This part carries two rows of recirculating 2.5 mm balls that keep a cylinder's rod from turning under 0.25 N m, and forms the upper half of a clamp round the rod's nut holder. From the holder's axis and front face, the holder is 27.5 mm across with a 29 x 2 mm front rim and a 23 mm neck from 25 mm on, and the lower half ends 0.1 mm below the axis, its M2.5 screws rising at x ±14, z 29 and 38 and reaching 5.8 mm above the axis. Loaded balls run at x ±11.5, y 18.2 on hardened strips 2.05 mm thick, 4.2 mm high in front and widening 8° a side, and end caps 42 mm apart turn them back at x ±3.9, each held by M2 screws at x ±7.7, y 14.8 and 21.6, with a guide's 1.68 mm peg pressed in midway; the frame is 35 mm wide inside, its top at y 26, and carries the outer raceways, which mirror these strips about the loaded balls and so have their faces at x ±11.7. Dry indoor use, 3,000 a year.

The ball tracks and the outline run straight from end to end, so I extrude the section in 6063 and saw it to 42 mm. Only the holder's seat, the ball bores, the peg holes and the threads are machined.

A rib 22.6 mm wide carries the steel strips in dovetails. Each recess is 0.15 mm larger than its strip on back and flanks. Epoxy fills that gap, so the strips can be set in a gauge and the extrusion's scatter doesn't reach the balls.

The return bores are 2.7 mm, which gives each ball 0.1 mm all round. The lower face stops 0.1 mm above the axis. The halves therefore stay 0.2 mm apart and close on the holder, not on each other.

The tightest spots are beside the dovetails, where about 0.6 mm of metal remains to the M2 threads and the peg holes. These hold only the caps and guides.

The model, in FreeCAD:

```python
"""Carrier. The upper half, with the guide rib."""

import FreeCAD as App
import Part
from FreeCAD import Vector
from math import radians, tan

HOLDER_D = 27.5
HOLDER_RIM_D = 29
HOLDER_RIM_L = 2
WAIST_D, WAIST_Z, WAIST_PLAY = 23, 25, 0.3  # where the screws of the carrier pass
CARRIER_L = 42
CARRIER_UPPER_W, CARRIER_SHOULDER, CARRIER_NECK = 33, 8.2, 13.2
SPLIT = 0.2  # between the two halves, which part on the axis
CLAMP_SCREWS = [(s * 14, z) for z in (29, 38) for s in (-1, 1)]  # M2.5 from below
CLAMP_SCREW_L = 20
CLAMP_SEAT_Y = -14.2
CLAMP_THREAD_L = CLAMP_SEAT_Y + CLAMP_SCREW_L + 0.8
RIB_W, RIB_TOP, RIB_BEVEL = 22.6, 23.5, 1.7
TRACK_D = 2.7
TRACK_Y, TURN_X, TURN_R = 18.2, 7.7, 3.8
RACE_H, RACE_T, RACE_FLANK, RACE_BOND = 4.2, 2.05, 8, 0.15  # dovetail; the bond line on its back and flanks takes up the scatter of the extrusion
RACE_BACK = RACE_H + 2 * RACE_T * tan(radians(RACE_FLANK))
RETURN_BOSS_L = 6.6
RETURN_SCREWS = 3.4
RETURN_SCREW_L = 12
GUIDE_HOLE_D = 1.6
GUIDE_PEG_L = 2


def lean(length, angle):
    return length * tan(radians(angle))


def upward(x, y, z):
    """A plane across the piece's y whose normal points up."""
    return App.Placement(Vector(x, y, z), App.Rotation(Vector(1, 0, 0), -90))


def polygon_face(points):
    return Part.Face(Part.makePolygon(points + points[:1]))


def half_section(*points):
    """The (radius, z) outline of a round piece."""
    return polygon_face([Vector(r, 0, z) for r, z in points])


def drilling(d, depth):
    """A drilled blind hole with its 118 degree point, from z = 0 along +z."""
    section = half_section((0, 0), (d / 2, 0), (d / 2, depth), (0, depth + lean(d / 2, 31)))
    return section.revolve(Vector(0, 0, 0), Vector(0, 0, 1), 360)


def tapping(d, pitch, thread, depth):
    """A tapped blind hole, from z = 0 along +z."""
    return drilling(d - pitch, depth).fuse(Part.makeCylinder(d / 2, thread))


def dovetail(play=0.0):
    """Section of a raceway, or of its recess; x = 0 is the side of the guide rib."""
    face, back, depth = RACE_H / 2 + play, RACE_BACK / 2 + play + lean(play, RACE_FLANK), RACE_T + play
    return polygon_face([Vector(0, -face), Vector(0, face), Vector(-depth, back), Vector(-depth, -back)])


def carrier_section(face=SPLIT / 2):
    """The extruded outline of the upper half."""
    u, rib = CARRIER_UPPER_W / 2, RIB_W / 2
    half = [(u, face), (u, CARRIER_SHOULDER), (rib, CARRIER_NECK), (rib, RIB_TOP - RIB_BEVEL), (rib - RIB_BEVEL, RIB_TOP)]
    return polygon_face([Vector(x, y) for x, y in half + [(-x, y) for x, y in half[::-1]]])


def carrier_bore():
    """The seat of the nut holder: rim, body and waist."""
    r, rim, w, step = HOLDER_D / 2, HOLDER_RIM_D / 2, WAIST_D / 2, WAIST_Z + WAIST_PLAY
    return half_section((0, 0), (rim, 0), (rim, HOLDER_RIM_L), (r + 0.3, HOLDER_RIM_L), (r, HOLDER_RIM_L + 0.3), (r, step), (w, step), (w, CARRIER_L), (0, CARRIER_L))


RETURN_HOLES = [(s * TURN_X, TRACK_Y + k * RETURN_SCREWS) for s in (-1, 1) for k in (-1, 1)]
RETURN_THREAD_L = RETURN_SCREW_L - RETURN_BOSS_L + 1

carrier = carrier_section().extrude(Vector(0, 0, CARRIER_L))
for y, radius in ((CARRIER_SHOULDER, 2.5), (CARRIER_NECK, 1), (RIB_TOP - RIB_BEVEL, 1.5), (RIB_TOP, 1.5)):
    corners = [e for e in carrier.Edges if e.BoundBox.ZLength > CARRIER_L / 2 and abs(e.CenterOfMass.y - y) < 0.01]
    carrier = carrier.makeFillet(radius, corners)

# raceway recesses in both sides of the rib
recess = dovetail(RACE_BOND).extrude(Vector(0, 0, CARRIER_L))
for s, angle in ((1, 0), (-1, 180)):
    side = App.Placement(Vector(s * RIB_W / 2, TRACK_Y, 0), App.Rotation(Vector(0, 0, 1), angle))
    carrier = carrier.cut(recess.transformed(side.toMatrix()))

carrier = carrier.cut(carrier_bore().revolve(Vector(0, 0, 0), Vector(0, 0, 1), 360))

holes = [Part.makeCylinder(TRACK_D / 2, CARRIER_L, Vector(s * (TURN_X - TURN_R), TRACK_Y, 0)) for s in (-1, 1)]
return_hole = tapping(2, 0.4, RETURN_THREAD_L, RETURN_THREAD_L + 1.5)
guide_hole = drilling(GUIDE_HOLE_D, GUIDE_PEG_L + 0.5)
for end in (App.Placement(), App.Placement(Vector(0, 0, CARRIER_L), App.Rotation(Vector(0, 1, 0), 180))):
    for x, y in RETURN_HOLES:
        holes.append(return_hole.translated(Vector(x, y, 0)).transformed(end.toMatrix()))
    for x in (-TURN_X, TURN_X):
        holes.append(guide_hole.translated(Vector(x, TRACK_Y, 0)).transformed(end.toMatrix()))
clamp_hole = tapping(2.5, 0.45, CLAMP_THREAD_L, CLAMP_THREAD_L + 0.8)
for x, z in CLAMP_SCREWS:
    holes.append(clamp_hole.transformed(upward(x, 0, z).toMatrix()))
carrier = carrier.cut(holes)

result = carrier
Part.show(result)
```
